A chain in a rover's side runs over two motor sprockets and dips under an idler between them. This part carries the idler and sets the chain's tension.

Heights in mm from the plate that it stands on:

- The plate has a fixed M6 stud, 26 high, which takes a flange nut 14.2 across and 6 high.
- The chain's plane is at 14.
- The idler turns on a bearing of 17 x 26 x 5 whose inner ring is 19.9 across. The idler's own hub is 30 across and 5 wide.
- About 10 mm of chain length must be taken up, by one person with ordinary spanners, from the nut's side.
- The two runs of chain pull the idler with up to 540 N, away from the direction of tightening.
- Nothing may stand higher than the stud.
- Needed: 400 a year.

A slotted arm would need a guide and a second screw. An eccentric does the job in one piece: the bore for the stud lies 4 mm off the bearing's axis, so turning the post shifts the idler. Both runs of chain lengthen together, which gives about 10 mm.

I start from 22 mm hexagon bar in 6061. The lowest 10 mm stay hexagonal, so one spanner holds the setting while another tightens the nut. The chain tries to turn the post with at most 540 N x 4 mm = 2.2 N m. A nut clamping with 5 kN holds about 5 N m by friction under the hexagon.

Above it, a 19.5 mm shoulder ends at 11.5, which puts the 5 mm bearing's middle at 14. The shoulder touches only the inner ring. The 17.01 mm seat ends at 17, which is 0.5 mm above the bearing. Without that, the off-centre nut would press on the outer ring.

The model, in build123d:

```python
"""Idler post."""

from build123d import *

LEAD_IN = 0.5
PRESS = 0.01
IDLER_BEARING = (17, 19.9, 26, 5)
ECCENTRIC = 4
IDLER_HEX, IDLER_POST, IDLER_BORE = (22, 10), [(19.5, 11.5), (IDLER_BEARING[0] + PRESS, 17)], 6.2  # size, and the height that it reaches
ON_FLOOR = (Align.CENTER, Align.CENTER, Align.MIN)

with BuildPart() as post:
    with BuildSketch():
        RegularPolygon(IDLER_HEX[0] / 2, 6, major_radius=False)
    extrude(amount=IDLER_HEX[1])
    for d, h in IDLER_POST:
        Cylinder(d / 2, h, align=ON_FLOOR)
    chamfer(post.edges().sort_by(Axis.Z)[-1], LEAD_IN)
    with Locations((-ECCENTRIC, 0)):
        Hole(IDLER_BORE / 2)

result = post.part
```
